Four cameras sit in a box on top of a rover's mast. The box is open at the back, and this part closes it and carries the cameras' network switch on its inner face.

Positions are from the middle of the box's lower edge.
- Box: printed nylon, 356 mm wide and 86 mm high, with 4 mm corner radii.
- Four M3 threads in its corners, 172 mm to each side, at heights of 6 and 80 mm. As the box is printed, the distance across may be out by 1 mm.
- Switch: 45 g, 44 × 44 × 14 mm, giving off 1.5 W, with an M4 hole 29 mm to each side of the middle at a height of 43 mm.
- The mast's drives are near their limit, so 0.2 kg at most.
- Technicians take it off by hand, outdoors.
- Two a year.

A flat sheet closes the box. I use 1.5 mm 5052-H32: it weighs about 0.12 kg, and it spreads the switch's 1.5 W, which a plastic lid would hold in.

Outline and holes are laser-cut in one go, to the box's own 356 × 86 mm with 4 mm corners, so no lip stands out. The error in the printed box is the one real problem. Round 3.4 mm holes give an M3 screw 0.2 mm each way, too little when the threads may be 1 mm out across the width. So the four corner holes are slots, 4.6 mm long across the box and 3.4 mm high. Each screw can move 0.8 mm sideways, while the lid still sits at the right height.

Two plain 4.5 mm holes take the switch's screws. The edges are broken on the router, because hands hold the lid, and it is painted.

CAD program (build123d, mm):

```python
"""Head lid."""

from functools import cache
from build123d import *

CLEAR = {2: 2.4, 2.5: 2.9, 3: 3.4, 4: 4.5, 5: 5.5, 6: 6.6, 8: 9}  # clearance holes, ISO 273 medium
EAR = 14
HEAD_W = 356
HEAD_H = 86
LID_SLOT = 4.6  # the lid's screw holes are slotted, as the printed box scatters in length
HEAD_SWITCH, LID_T = (44, 44, 14), 1.5  # the cameras' Ethernet switch
CUT = Mode.SUBTRACT


def ear_points(length, width):
    """Screws of a unit with an ear at each end of x."""
    return [(side * (length + EAR) / 2, y) for side in (-1, 1) for y in ((-width / 3, width / 3) if width > 150 else (0,))]


LID_SCREWS = [(x * (HEAD_W / 2 - 6), HEAD_H / 2 + z * (HEAD_H / 2 - 6)) for x in (-1, 1) for z in (-1, 1)]


@cache
def make_head_lid():
    with BuildPart() as lid:
        with BuildSketch():
            RectangleRounded(HEAD_W, HEAD_H, 4, align=(Align.CENTER, Align.MIN))
            with Locations(*LID_SCREWS):
                SlotOverall(LID_SLOT, CLEAR[3], mode=CUT)
            with Locations(*[(x, HEAD_H / 2) for x, _ in ear_points(*HEAD_SWITCH[:2])]):
                Circle(CLEAR[4] / 2, mode=CUT)
        extrude(amount=LID_T)
    return lid.part


result = make_head_lid()
```
